Behind the table of a robotic welding cell, a steel deck has a hatch through which a technician reaches the cables below. The hatch needs a lid. Datum: the hatch's centre, on the deck's top face.
- Hatch opening: 310 mm along x, 380 along y, corner radius 15.
- Four M5 threads in the deck at x = ±90, y = ±229.
- Hot spatter falls on it daily and must not drop through the hatch.
- It comes off with one hand tool.
- We build 150 cells a year and have no press tools.

Hot spatter rules out plastic, so this is 2 mm DC01 sheet, laser-cut and folded on the brake. Four bends give a hat section: a raised top with a flange along two sides. The top is 430 mm wide and the lid 360 mm long, so it overlaps the opening by 25 mm on every side and falling drops land on steel.

The flanges are 28 mm wide and carry 5.5 mm holes on their centre lines, over the deck's threads. Four screws release the lid.

The top stands 26 mm above the deck. Open ends would save two folds, but each would be a gap 24 mm high. Falling spatter can't get in there, but a bead rolling along the deck could. It would then drop through the hatch onto the cables. So each end has a flap, folded down from the top and 25.5 mm deep from the top's upper face. That leaves 0.5 mm over the deck.

The flaps lap over the ends of the side walls. Between the walls, they would leave a hole at each lower corner, beside the round of the flange's bend, that lets a 1.7 mm bead through. The walls stop 0.5 mm short of the flaps, and the slits where the bends meet are 0.5 mm wide too, so the corners need no weld.

CAD program (CadQuery, mm):

```python
"""Service lid. The hatch's centre is at x = 525, y = 1505; z = 0 is the deck's top face."""

import cadquery as cq

CLEAR = {3: 3.4, 4: 4.5, 5: 5.5, 6: 6.6, 8: 9, 10: 11, 16: 17.5}

LID, LID_Y, LID_HIGH = (345, 705), (1290, 1720), 26
LID_SCREWS = [(x, y) for x in (LID[0] + 90, LID[1] - 90) for y in (LID_Y[0] - 14, LID_Y[1] + 14)]
LID_GAP = 0.5  # under the end flaps, and at their corners

(front, back), (left, right), t = LID_Y, LID, 2
near, far, low = front + 2 * t, back - 2 * t, LID_HIGH - 2 * t  # where the top's bends begin and end
middle = (front + back) / 2


def at_wall(edge):
    """Whether an edge is at a side wall, not at a flange's free end."""
    return front - 1 < edge.Center().y < back + 1


# top, side walls and flanges; the bends are t inside and 2 * t outside
top = (
    cq.Workplane("YZ", origin=(left + t + LID_GAP, 0, 0))
    .polyline([
        (front - 28, 0), (front + t, 0), (front + t, LID_HIGH - t),
        (back - t, LID_HIGH - t), (back - t, 0), (back + 28, 0),
        (back + 28, t), (back, t), (back, LID_HIGH),
        (front, LID_HIGH), (front, t), (front - 28, t),
    ])
    .close()
    .extrude(right - left - 2 * (t + LID_GAP))
)
top = top.edges("|X").edges("not(<Z or >Z)").filter(at_wall).fillet(t)
top = top.edges("|X").edges("<Z or >Z").filter(at_wall).fillet(2 * t)

# room for the flaps' bends
room = (
    cq.Workplane("XY", origin=(0, 0, low))
    .pushPoints([(left + t, middle), (right - t, middle)])
    .rect(2 * t, far - near)
    .extrude(2 * t + 1)
)

# end flaps
flaps = (
    cq.Workplane("XZ", origin=(0, far - LID_GAP, 0))
    .polyline([
        (left + t, LID_GAP), (left + t, LID_HIGH - t), (right - t, LID_HIGH - t), (right - t, LID_GAP),
        (right, LID_GAP), (right, LID_HIGH), (left, LID_HIGH), (left, LID_GAP),
    ])
    .close()
    .extrude(far - near - 2 * LID_GAP)
)
flaps = flaps.edges("|Y").edges(">>Z[-2]").fillet(t)
flaps = flaps.edges("|Y").edges(">Z").fillet(2 * t)

part = top.cut(room).union(flaps)

for x in (left, right - t):  # the flaps' full width, which laps over the side walls' ends
    part = part.union(
        cq.Workplane("YZ", origin=(x, 0, 0))
        .polyline([
            (front, LID_GAP), (back, LID_GAP), (back, LID_HIGH - t), (far, LID_HIGH - t),
            (far, low), (near, low), (near, LID_HIGH - t), (front, LID_HIGH - t),
        ])
        .close()
        .extrude(t)
    )

part = part.cut(cq.Workplane("XY").pushPoints(LID_SCREWS).circle(CLEAR[5] / 2).extrude(t))

result = part
```
